- Closes the rear of a greased ball joint for good, and takes the push on its ball.
- Datum: a shoulder in the steel housing, 38.8 mm inside diameter, at the foot of a 41.3 mm recess. The recess's wall is 1.8 mm thick, in soft steel.
- In front: a plastic seat bears on a ring from 23.5 to 33.5 mm diameter. The ball's flat end stops 1.5 mm short of the datum, and needs a store of grease behind it.
- Behind: 8 mm of room in all, including whatever holds the part.
- Load: 5 kN peaks rearward; up to 12 kN once, as the joint is closed.
- Road water and salt reach the outer face, at -40 to 80 °C.
- Quantity: 100,000 a year.

A disc blanked and dished from strip is a cheap closure at this volume, and its flat rim lets the housing's wall be rolled over it as a tight, permanent lip. It is 41 mm across, 0.3 mm less than the recess, so it drops in freely.

Thickness comes from bending. Taken as a flat plate held at the inner edge of a lip that reaches 2 mm inward, 18.65 mm in radius, and loaded at the seat's mean radius of 14.25 mm, 3 mm of steel sees about 130 MPa at 5 kN and 315 at 12 kN. S355 in its cold-forming grade stays below yield.

The centre is dished 1.5 mm rearward for grease. The dish lies inside the seat's bearing ring, which keeps a flat face, and it stands no further back than the 1.8 mm lip. Bend radii of 5 and 8 mm keep the sheet's thickness even. Tumbling takes off the burrs, and zinc plating resists the salt.

The part in CadQuery (millimetres):

```python
"""Cover. The rim's rear face is at z = 0; its front face, at z = 3, meets the housing's shoulder, and +Z points to the ball."""

import math
import cadquery as cq

COVER_D = 41
COVER_T = 3
DISH_D, DISH_DEPTH, DISH_SLOPE, DISH_BEND = 12, 1.5, 25, 5  # holds the grease


def tan(degrees):
    return math.tan(math.radians(degrees))


def corners(a, b):
    """The corners of a section at these (radius, height) points."""
    return cq.selectors.NearestToPointSelector((*a, 0)) + cq.selectors.NearestToPointSelector((*b, 0))


inner = [(DISH_D / 2, COVER_T - DISH_DEPTH), (DISH_D / 2 + DISH_DEPTH / tan(DISH_SLOPE), COVER_T)]
outer = [(r + COVER_T * tan(DISH_SLOPE / 2), z - COVER_T) for r, z in inner]
section = (
    cq.Sketch()
    .polygon([
        (0, -DISH_DEPTH),
        *outer,
        (COVER_D / 2, 0),
        (COVER_D / 2, COVER_T),
        *inner[::-1],
        (0, COVER_T - DISH_DEPTH),
        (0, -DISH_DEPTH),
    ])
    .vertices(corners(inner[0], outer[1]))
    .fillet(DISH_BEND)
    .reset()
    .vertices(corners(inner[1], outer[0]))
    .fillet(DISH_BEND + COVER_T)
    .reset()
)
cover = cq.Workplane("XZ").placeSketch(section).revolve(360, (0, 0, 0), (0, 1, 0))

result = cover
```
